Design the seat for the bottom cover of an outdoor switchgear box. The cover is the box's only door, and the whole spring mechanism is hung in through it.

- The box's skirt is 3 mm stainless 304 and measures 884 x 219 mm inside.
- The sealing face looks down, 38 mm above the box's feet.
- A sponge gasket, squeezed from 3 to 2 mm, lies between this face and the cover.
- Twelve M4 studs point down from the face: five along each long side at a pitch of 200 mm, and one in the middle of each end. A spacer ring 7 mm across sits round each stud and passes through the gasket.
- The mechanism comes straight up from below. It reaches 94 mm to the front and 95.5 mm to the rear of the box's centre line.
- Protection to IP54, in salty air.
- Yearly number: 1,500.

A gasket seals best on a face without joints, so the ledge is one closed frame, cut by laser from 5 mm stainless 304. Four welded strips would save the sheet in the middle, but would put four seams under the sponge.

The frame fills the skirt's 884 x 219 mm and is welded to it. Its width of 13 mm is held from both sides. The opening is 219 - 26 = 193 mm wide, or 96.5 mm from the centre line, and the mechanism needs 95.5 mm at the rear: 1 mm is left. A narrower frame would take from the gasket, which has only (13 - 7) / 2 = 3 mm on either side of each spacer ring.

The studs stand on the middle of the frame's width. The frame has no holes for them, so no water can follow a thread into the box.

CAD program (CadQuery, mm):

```python
"""Ledge. The sealing face looks down and lies on z = 0, which is 38 mm above the box's feet."""

import cadquery as cq

BOX_L = 890
SKIRT_W = 225
SHEET = 3
LEDGE_T = 5
LEDGE_W = 13
INSIDE = (BOX_L - 2 * SHEET, SKIRT_W - 2 * SHEET)

t = LEDGE_T

opening = (
    cq.Workplane("XY")
    .rect(INSIDE[0] - 2 * LEDGE_W, INSIDE[1] - 2 * LEDGE_W)
    .extrude(t)
    .edges("|Z")
    .fillet(4)
)

result = (
    cq.Workplane("XY")
    .rect(INSIDE[0], INSIDE[1])
    .extrude(t)
    .edges("|Z")
    .fillet(2)
    .cut(opening)
)
```
